This is the rear wall of a boxed leg that stands beside and over a driven wheel and slides into a cross beam. Take x outward from the tyre's middle and z up from the floor. The tyre is 860 mm high and 210 wide. A chain runs beside it, in a case from x = -188 to -127; a gearmotor stands above the tyre, behind a cover at x = 26. The beam has six holes for M12 bolts, every 100 mm at z = 1626, from x = -570 to -70 at the middle setting, and the leg must fit in 50 mm steps, 150 mm either way. The beam's shoulder has 285 mm radius and its top is at 1745; the leg must pass under the beam's floor, whose underside is at 1644. Also wanted: M3 screws for a scale at x = -118, z = 1105 and 1555; 12 mm lead holes at (-60, 1570) and (6, 985); two M10 bolts for an optional bracket at x = -22 and -112, z = 1030. The wheel pushes 2.2 kN at the floor. Twenty a year.

The tyre shapes this plate. Beside it the plate is only 61 mm wide, just the chain case, and stays 22 mm clear. At z = 885, 25 mm above the tyre, it steps out to x = 26 and makes room for the gearmotor. At the top a curved haunch leads into a tongue that reaches to x = -490 inside the beam, and the outer corner follows the beam's 285 mm shoulder.

Nine 13.5 mm holes, 50 mm apart, meet the beam's 100 mm pitch at every step. At the outermost step only three line up, so that setting holds least.

Front and rear walls, 207 mm apart, act as the leg's flanges. At the step the thrust gives 2.2 kN x 0.885 m = 1.95 kN m, so 9.4 kN in 61 x 3.04 mm: about 51 MPa. Sheet of 3.04 mm S355 will do. It is laser-cut flat, the scale's holes are tapped, and it is welded and coated with the leg.

CAD program (CadQuery, mm):

```python
"""Left rear cheek."""

import cadquery as cq

T3 = 3.04
CLEAR = {3: 3.4, 4: 4.5, 6: 6.6, 8: 9, 10: 11, 12: 13.5}  # clearance holes
TRACK = 1500
CASE_IN, PLATE_OUT = -188, -127  # the chain case lies between these, 22 clear of the tyre
LEG_OUT = 26
LEG_FOOT = 320
LEG_FLOOR = 885
LEG_TOP = 1643
ARCH_HALF = TRACK / 2 + LEG_OUT
ARCH_TOP = 1745
SHOULDER_R = 285
HAUNCH = [(CASE_IN, 1420, 150), (-310, 1555, 400), (-490, 1604)]
BOLT_Z, TRACK_STEP, FIRST_BOLT, BEAM_BOLTS = 1626, 100, 280, 5  # each leg slides 150 in or out by half steps: tracks of 1200 to 1800
STOP_PORT = (6, 985)
CHEEK_BOLTS = ((-22, 1030), (-112, 1030))
SCALE_X = -118
SCALE_LOW = 1095
SCALE_L = 470
ROOF_PORT = (-60, 1570)
SMALL_PORT_D = 12


def outline(corners, thickness):
    """A plate with a closed outline through corners (a, b), or (a, b, radius) where they are rounded."""
    plate = cq.Workplane("XZ").polyline([c[:2] for c in corners]).close().extrude(thickness / 2, both=True)
    for a, b, radius in (c for c in corners if len(c) > 2):
        plate = plate.edges("|Y").edges(cq.selectors.NearestToPointSelector((a, 0, b))).fillet(radius)
    return plate


def holes(points, diameter):
    return cq.Workplane("XZ").pushPoints(points).circle(diameter / 2).extrude(T3, both=True)


def arch_face(shift):
    """The arch's outer line with its two round shoulders."""
    return outline([(shift - ARCH_HALF, 0), (shift + ARCH_HALF, 0), (shift + ARCH_HALF, ARCH_TOP, SHOULDER_R),
                    (shift - ARCH_HALF, ARCH_TOP, SHOULDER_R)], 2 * T3)


def make_leg_cheek():
    return (
        outline([(CASE_IN, LEG_FOOT), (PLATE_OUT, LEG_FOOT), (PLATE_OUT, LEG_FLOOR, 8), (LEG_OUT + 1, LEG_FLOOR), (LEG_OUT + 1, LEG_TOP),
                 (HAUNCH[-1][0], LEG_TOP), *HAUNCH[::-1]], T3)
        .intersect(arch_face(-TRACK / 2))
        .cut(holes([(x, BOLT_Z) for x in leg_bolts()], CLEAR[12]))
        .cut(holes([ROOF_PORT, STOP_PORT], SMALL_PORT_D))
        .cut(holes([(SCALE_X, SCALE_LOW + z) for z in scale_holes()], 3))
    )


def leg_bolts():
    return [FIRST_BOLT - TRACK / 2 + k * TRACK_STEP / 2 for k in range(2 * BEAM_BOLTS - 1)]


def scale_holes():
    return (10, SCALE_L - 10)


result = make_leg_cheek().cut(holes(CHEEK_BOLTS, CLEAR[10]))
```
